- Protects a vehicle's control board from damp air and dripping water in a ventilated power bay.
- Datum: the board's centre, on a flat steel shelf; z up from the shelf.
- The board is 150 x 120 mm, its top at z = 9.3. Parts rise up to 25 mm above it. All plugs face -x and need room for their leads to bend.
- Up to sixteen leads leave toward -x through a split rubber block 115 mm wide, 25 mm high and 10 mm thick. It stands on the foam gasket, and seals when squeezed 2.5 mm from each side and from the top.
- A 2 mm foam gasket, 207 x 142 mm outside with a 7 mm band, lies on the shelf. It needs 30% squeeze and no more.
- M6 threads in the shelf: x = -85 and 60, y = ±80.
- A push-in vent needs a 6 mm hole.
- 200 a year.

The seals set this shape. The cover is a five-sided ASA box with 3 mm walls, moulded so that walls, feet and gasket seat come out accurately together. It is small enough for a modest tool.

The walls end 1.4 mm above the shelf, while the two feet stand on it. Tightening the screws therefore squeezes the 2 mm gasket to 1.4 mm, exactly 30%, and then stops.

The box is 42 mm high, which leaves almost 30 mm above the board. It reaches to x = -115, 40 mm beyond the board's edge, for plugs and bending leads.

The mouth in that wall is 110 mm wide at the foot and 24 mm high, so it presses the rubber block shut round the leads. The leads are laid in before the cover goes on, and no plug has to pass a hole. This wall leans more than the others, where the mould's halves shut on each other.

The vent's hole is drilled in the opposite wall, 22 mm up.

CAD program (CadQuery, mm):

```python
"""Controller cover. Its two feet land on the shelf when the gasket under its walls is squeezed by 30%."""

import cadquery as cq

CLEAR = {3: 3.4, 4: 4.5, 6: 6.6, 8: 9, 10: 11, 12: 13}
SHELL = 3
COVER_X = (-115, 90)
COVER_HALF = 70
COVER_MOUTH = (55, 24)
GASKET_REBATE = 1.4
COVER_HOLES, VENT_AT = [(x, y) for x in (-85, 60) for y in (-80, 80)], (90, 0, 22)


def oblong(u0, u1, v0, v1, radius):
    sketch = cq.Sketch().rect(u1 - u0, v1 - v0).vertices().fillet(radius)
    return sketch.moved(cq.Location(((u0 + u1) / 2, (v0 + v1) / 2, 0)))


def frustum(first, depth, second):
    """A prism with draft, from one outline to another."""
    top = second.moved(cq.Location((0, 0, depth)))
    return cq.Workplane("XY").placeSketch(first, top).loft(ruled=True)


def cover_outline(w, lean=0):
    """The wall with the mouth leans further, where the mould's halves shut on each other."""
    return oblong(COVER_X[0] + w + lean, COVER_X[1] - w, w - COVER_HALF, COVER_HALF - w, 9 - w)


def cover_form(w):
    form = frustum(cover_outline(w), 42 - w, cover_outline(w + 1, lean=2))
    form = form.faces(">Z").edges().fillet(5 - w)
    if not w:
        form = form.union(frustum(oblong(-97, 72, -90, 90, 6), 4, oblong(-96.8, 71.8, -89.8, 89.8, 5.8)))
    return form


def cover_mouth(grow):
    half, high = COVER_MOUTH
    return (
        cq.Workplane("YZ", origin=(COVER_X[0] - 1, 0, 0))
        .polyline([
            (half + grow, 0),
            (half - 2 + grow, high + grow),
            (-(half - 2 + grow), high + grow),
            (-(half + grow), 0),
        ])
        .close()
        .extrude(6)
        .edges("|X")
        .edges(">Z")
        .fillet(5)
    )


drilled = True

cover = (
    cover_form(0)
    .cut(cover_form(SHELL))
    .cut(frustum(cover_outline(-1.3), GASKET_REBATE, cover_outline(-1.2)))
    .cut(cover_mouth(0))
    .cut(cq.Workplane("XY", origin=(0, 0, -1)).pushPoints(COVER_HOLES).circle(CLEAR[6] / 2).extrude(10))
)
if drilled:
    cover = cover.cut(cq.Workplane("YZ", origin=VENT_AT).circle(6 / 2).extrude(-6))

result = cover
```
